A servo opens the granule gate of a spreader through this pinion, which sits on the servo's standard 25-tooth spline (5.9 mm over its tips, 3.4 mm long) and is held by an M3 screw from above. Taking the shoulder below the spline as datum, the gate is a flat wheel of 2 mm sheet whose underside is 3.7 mm up; it has teeth of module 2 and 20° for a full circle of 72, and its axis is 90 mm away. The gate turns 55° and the servo can turn 270° with 2 N·m; fertiliser dust gets in, and 300 are needed a year.

The centre distance settles the tooth count: 2 × 90 / 2 − 72 = 18. The gate's 55° then takes 220° of the servo, within its 270°.

The servo's 2 N·m at an 18 mm pitch radius push with 111 N. Only 2 mm of the tooth's width meets the gate, which gives roughly 111 / (2 × 2 × 0.31) = 90 MPa at the root. Stainless 303 bears that, resists the fertiliser and cuts well, so the pinion is turned from bar, its spline cut with a rotary broach and its teeth hobbed, then passivated.

It is 5.7 mm thick, so its top is level with the gate's and the teeth cover the gate's full thickness. The spline is blind, 3.4 mm deep and 0.04 mm larger than the servo's. That leaves a 2.3 mm web for the screw to clamp, with a 3.4 mm hole. A spline that ran right up to the web would leave the broach no room to run out or drop its chips, so it ends in a groove there, 6.2 mm in diameter and 0.8 mm wide. The remaining 2.6 mm of spline take the 2 N·m with 2000 / 2.83 / (25 × 0.25 × 2.6) = 44 MPa on their flanks. The teeth are thinned by 0.3 mm, so that dust doesn't jam the mesh.

CAD program (CadQuery, mm):

```python
"""Gate pinion."""

import math
import cadquery as cq

MODULE = 2
BACKLASH = 0.3
PINION_TEETH = 18
GATE_Z = 263.7
GATE_T = 2
SERVO_Z = 248


def sin(angle):
    return math.sin(math.radians(angle))


def cos(angle):
    return math.cos(math.radians(angle))


def polar(radius, angle):
    return (radius * cos(angle), radius * sin(angle))


def gear_outline(teeth):
    """Involute teeth of 20 degrees, tooth 0 on +x."""
    pitch = MODULE * teeth / 2
    base, root, tip = pitch * cos(20), pitch - 1.25 * MODULE, pitch + MODULE
    involute = lambda r: math.degrees(math.tan(math.acos(base / r)) - math.acos(base / r))
    half = lambda r: 90 / teeth - math.degrees(BACKLASH / 2 / pitch) + involute(pitch) - involute(max(r, base))
    gear = cq.Workplane("XY").moveTo(*polar(root, -half(root)))
    for k in range(teeth):
        a = 360 * k / teeth
        following = 360 * (k + 1) / teeth
        gear = (
            gear.lineTo(*polar(base, a - half(base)))
            .threePointArc(polar(pitch, a - half(pitch)), polar(tip, a - half(tip)))
            .threePointArc(polar(tip, a), polar(tip, a + half(tip)))
            .threePointArc(polar(pitch, a + half(pitch)), polar(base, a + half(base)))
            .lineTo(*polar(root, a + half(root)))
            .threePointArc(polar(root, (a + following) / 2), polar(root, following - half(root)))
        )
    return gear.close()


PINION_Z = SERVO_Z + 12
PINION_T = GATE_Z + GATE_T - PINION_Z
SPLINE_TEETH, SPLINE_ROOT, SPLINE_TIP, SPLINE_L, SPLINE_PLAY = 25, 5.4, 5.9, 3.4, 0.04  # standard 25T servo spline
SPLINE_GROOVE = (6.2, 0.8)  # diameter and width; the broach runs out and drops its chips here


def spline(play=0):
    return [polar((d + play) / 2, 180 * k / SPLINE_TEETH) for k, d in enumerate((SPLINE_TIP, SPLINE_ROOT) * SPLINE_TEETH)]


groove_d, groove_w = SPLINE_GROOVE

result = (
    gear_outline(PINION_TEETH)
    .extrude(PINION_T)
    .cut(cq.Workplane("XY").polyline(spline(SPLINE_PLAY)).close().extrude(SPLINE_L))
    .cut(cq.Workplane("XY", origin=(0, 0, SPLINE_L - groove_w)).circle(groove_d / 2).extrude(groove_w))
    .cut(cq.Workplane("XY").circle(3.4 / 2).extrude(PINION_T))
)
```
